A thin tube leads the cable through a robot's arm joint. It turns with the outer hub, and its far end turns an encoder ring. This part fixes the tube to the hub, and must let it be drawn out again. Datum: the hub's inner floor.

- Hub floor: 4 mm thick at one joint and 5.5 at the other, with a 14 mm reamed hole and M2.5 threads 10.5 mm to each side of the axis.
- Tube: 9.98 mm journal, from 4 mm below the floor to 1 mm above. It may be bonded to this part.
- A cable bush with a flange of 9.6 x 1.2 mm sits on the tube's end.
- Other screw heads start 23 mm from the axis.
- Torque from encoder and bearing: under 0.1 N m. The tube must run true.
- 80 a year, inside a sealed joint.

Running true matters more than strength here, so bore, spigot and face should come from one clamping. That makes it a turned part, in 6061.

The spigot is 13.98 mm across and reaches 4 mm into the hub's hole. The bore is 10 mm, and 5 mm of it holds the tube's journal with glue. At 0.1 N m that bond sees about 0.13 MPa.

The flange is 2 mm thick. The tube stops 1 mm below its top, so the bush's flange drops into the same bore with 0.2 mm of play all round; its shank centres it in the tube.

At 27 mm the flange just covers the two M2.5 heads, which reach 12.75 mm from the axis, and it stays well clear of the other screws. With those two out and the encoder ring loosened, flange and tube come away together.

The model, in CadQuery:

```python
"""Duct flange. z = 0 lies on the hub's floor. With its two screws out and the ring's set screw loose, the duct draws out of the joint."""

import cadquery as cq

CLEAR = {2: 2.4, 2.5: 2.9, 3: 3.4, 4: 4.5, 5: 5.5, 6: 6.6}
DUCT_FIT = 10
DUCT_FLANGE, DUCT_PILOT_R, DUCT_SCREWS = (13.5, 2), 7, [(0, 10.5), (0, -10.5)]  # the flange's radius and thickness
HUB_FLOOR = 4

pilot = (
    cq.Workplane("XY")
    .circle(DUCT_PILOT_R - 0.01)
    .extrude(-HUB_FLOOR)
    .faces("<Z")
    .edges()
    .chamfer(0.3)
)

part = (
    cq.Workplane("XY")
    .circle(DUCT_FLANGE[0])
    .extrude(DUCT_FLANGE[1])
    .union(pilot)
    .faces(">Z")
    .workplane(origin=(0, 0, DUCT_FLANGE[1]))
    .hole(DUCT_FIT)
    .faces(">Z")
    .workplane(origin=(0, 0, DUCT_FLANGE[1]))
    .pushPoints(DUCT_SCREWS)
    .hole(CLEAR[2.5])
)

result = part
```
